In a steered crawler axle this shaft takes the drive from the gearbox to a universal joint at the wheel. Distances run inboard from the joint's centre.

- The gearbox has a hexagonal socket, 5.06 mm across flats, with its mouth at 43.0. The opposite shaft uses everything beyond 53.5.
- A bearing with a 6 mm bore sits from 7.5 to 10.5. The tube round the shaft has a 6.3 mm bore.
- At the centre, a 6 mm upright barrel with a 2.5 mm cross pin joins the shaft to the wheel's cup. The cup is 11.1 mm inside. Its mouth lies at 2.3, where its inner edge has a radius of 6.35 mm.
- The joint works to 45 degrees and needs 3 degrees more before anything touches.
- 4 N m, also at 45 degrees.
- The shaft must draw out toward the wheel.
- 100 a year.

At 45 degrees the joint bends the shaft as hard as it twists it: 4 N m of each. That calls for 42CrMo4, turned, milled, hardened and ground.

The wheel end is an 11 mm ball with a 6.06 mm cross bore for the barrel. Slots 2.6 mm wide let the pin swing 48 degrees each way.

Behind the ball the shaft necks down to 5 mm. At 45 degrees the cup's edge comes within 2.86 mm of the shaft's axis, so a full 6 mm shaft would hit it. The neck just clears at 48 degrees. It carries 326 MPa of bending and 163 of torsion, about 430 combined, and a 1 mm fillet eases it into the ball. The full 6 mm returns at 7.3, just before the bearing.

The inner end is a 5 mm hexagon that stops at 53.2, short of the other shaft. Its flats run out in a 3 mm radius outside the socket.

The model, in FreeCAD:

```python
"""Front short shaft. The origin is the joint's centre and z runs outward to the wheel, so distances inboard are negative here."""

import math
import FreeCAD as App
import Part
from FreeCAD import Vector


def polar(r, degrees, at=(0, 0)):
    return at[0] + r * math.cos(math.radians(degrees)), at[1] + r * math.sin(math.radians(degrees))


LOCK = 45
SEAM = -19
DRIVE_HEX = 5
DRIVE_L = 10.5
DRIVE_RUNOUT = 3
SHAFT_D, SHAFT_GAP = 6, 0.3
KINGPIN_X = 72.5
JOINT_BALL, JOINT_NECK, NECK_R, JOINT_TIP, JOINT_SLOT = 11, 5, 1, 4.6, 2.6
BARREL_D = 6
JOINT_PLAY = 0.06

CENTRE, UP_Y, UP_Z = Vector(0, 0, 0), Vector(0, 1, 0), Vector(0, 0, 1)
SHAFT_STARTS = {side: side * SEAM + SHAFT_GAP for side in (-1, 1)}


def drive_end(shaft, start):
    """Six flats that run out in a radius, clear of the gearbox's socket."""
    low, high = start - DRIVE_RUNOUT, start + DRIVE_L + DRIVE_RUNOUT
    flat = Part.makeBox(3 * DRIVE_RUNOUT, SHAFT_D, high - low, Vector(DRIVE_HEX / 2, -SHAFT_D / 2, low))
    corner = Vector(DRIVE_HEX / 2, 0, high)
    flat = flat.makeFillet(DRIVE_RUNOUT, [e for e in flat.Edges if (e.CenterOfMass - corner).Length < 0.01])
    for angle in range(30, 360, 60):
        shaft = shaft.cut(flat.rotated(CENTRE, UP_Z, angle))
    return shaft


NECK_END, NECK_CONE, SLOT_SWING = -6.3, -7.3, LOCK + 3
side = -1

start, r, neck = SHAFT_STARTS[side] - KINGPIN_X, JOINT_BALL / 2, JOINT_NECK / 2
blend = neck + NECK_R, -math.sqrt((r + NECK_R) ** 2 - (neck + NECK_R) ** 2)
root, tip = tuple(size * r / (r + NECK_R) for size in blend), (math.sqrt(r * r - JOINT_TIP ** 2), JOINT_TIP)
root_angle = math.degrees(math.atan2(root[1] - blend[1], root[0] - blend[0]))
blend_middle = polar(NECK_R, (180 + root_angle) / 2, blend)

outline = Part.makePolygon([Vector(x, 0, z) for x, z in (
    tip, (0, JOINT_TIP), (0, start), (SHAFT_D / 2 - 0.3, start), (SHAFT_D / 2, start + 0.3),
    (SHAFT_D / 2, NECK_CONE), (neck, NECK_END), (neck, blend[1]))])
arcs = [
    Part.Arc(*[Vector(x, 0, z) for x, z in points]).toShape()
    for points in (((neck, blend[1]), blend_middle, root), (root, (r, 0), tip))
]
shaft = Part.Face(Part.Wire(outline.Edges + arcs)).revolve(CENTRE, UP_Z, 360)
shaft = drive_end(shaft, start)
shaft = shaft.cut(Part.makeCylinder((BARREL_D + JOINT_PLAY) / 2, JOINT_BALL + 1, Vector(0, -(JOINT_BALL + 1) / 2, 0), UP_Y))

slot_width = JOINT_SLOT - 0.02
for angle in (0, 180):
    corners = [(0, 0), polar(JOINT_BALL, angle - SLOT_SWING), polar(JOINT_BALL, angle + SLOT_SWING), (0, 0)]
    fan = Part.Face(Part.makePolygon([Vector(x, -slot_width / 2, z) for x, z in corners]))
    shaft = shaft.cut(fan.extrude(Vector(0, slot_width, 0)))
    for swing in (-SLOT_SWING, SLOT_SWING):
        x, z = polar(1, angle + swing)
        shaft = shaft.cut(Part.makeCylinder(JOINT_SLOT / 2, JOINT_BALL, CENTRE, Vector(x, 0, z)))

result = shaft.removeSplitter()
Part.show(result)
```
